- Datum: centre of a rail cart's driven axle; distances ahead and up.
- The part carries a flanged bearing for one end of a 50 mm cross shaft: flange 143 mm square, four M14 bolts on a 111 mm square through 16 mm holes.
- The bearing bears only about 0.3 kN, but must shift 3 mm each way to line the shaft up.
- The shaft is lifted in from below with the bearing already on it.
- Frame: deck underside 392 up; cross beam 207 behind, 140 deep; front plate 305 ahead. The deck also needs stiffening between these two.
- A motor's tail and its cable need the space from 125 ahead, up to 230 above the axle.
- One per cart, 30 a year.

With 0.3 kN to carry, stiffness and access shape this plate, not strength. I combine two jobs in one laser-cut piece of 12 mm S235: a rib 100 deep under the deck, from cross beam to front plate, and a leg that hangs from it to the bearing.

The leg's front edge is 80 ahead of the axle and the rib's lower edge 292 above it, so the motor's tail and cable stay free. A radius of 40 joins them.

A slot 66 wide, open below, lets the shaft rise into place. The bolt holes are 18: 2 mm of play here and 1 in the bearing's own holes give the 3 mm of shift. That leaves 13.5 of metal between slot and hole. They are drilled to a template after the plate is welded in. An M14 nut alone would hardly bear on so wide a hole, so a large washer, 44 across and 3 thick, goes under each.

The model, in build123d:

```python
"""Bearing hanger. X runs ahead and Y up; the axle's centre is at (785, 170), not at the origin."""

from build123d import *

LENGTH = 2200
DECK_Z = 570
DECK_T = 8
PLATE_T = 10
AXLE_X, AXLE_Z = 785, 170
CROSS_X = (578, 250)
CROSS_H = 140
DECK_RIB_H = 100
END_X = LENGTH / 2 - PLATE_T
UNDER_Z = DECK_Z - DECK_T
BRACKET_T = 12
HANGER_W = 160
HANGER_SLOT = 66
HANGER_HOLE = 18
UCF_E = 111  # bolt spacing
SIDES = (-1, 1)


def square(pitch):
    return [(x * pitch / 2, y * pitch / 2) for x in SIDES for y in SIDES]


def moved(points, x, y):
    return [(x + a, y + b) for a, b in points]


def outline(points):
    """A closed outline; a third number rounds that corner."""
    with BuildSketch(mode=Mode.PRIVATE) as sketch:
        with BuildLine():
            Polyline(*[p[:2] for p in points], close=True)
        make_face()
        for x, y, radius in (p for p in points if len(p) > 2):
            fillet(sketch.vertices().sort_by_distance((x, y, 0))[0], radius)
    face = sketch.face()
    return face if face.normal_at().Z > 0 else -face


def holes(points, diameter):
    """Round holes in the open sketch."""
    add([Pos(*p) * Face(Wire.make_circle(diameter / 2)) for p in points], mode=Mode.SUBTRACT)


half = HANGER_W / 2
foot, rib = AXLE_Z - half, UNDER_Z - DECK_RIB_H
with BuildPart() as hanger:
    with BuildSketch():
        add(outline([(CROSS_X[0], UNDER_Z), (CROSS_X[0], UNDER_Z - CROSS_H), (AXLE_X - half, foot, 12), (AXLE_X + half, foot, 12), (AXLE_X + half, rib, 40), (END_X, rib), (END_X, UNDER_Z)]))
        with Locations((AXLE_X, foot)):
            SlotCenterToCenter(HANGER_W, HANGER_SLOT, rotation=90, mode=Mode.SUBTRACT)
        holes(moved(square(UCF_E), AXLE_X, AXLE_Z), HANGER_HOLE)
    extrude(amount=BRACKET_T / 2, both=True)

result = hanger.part
```
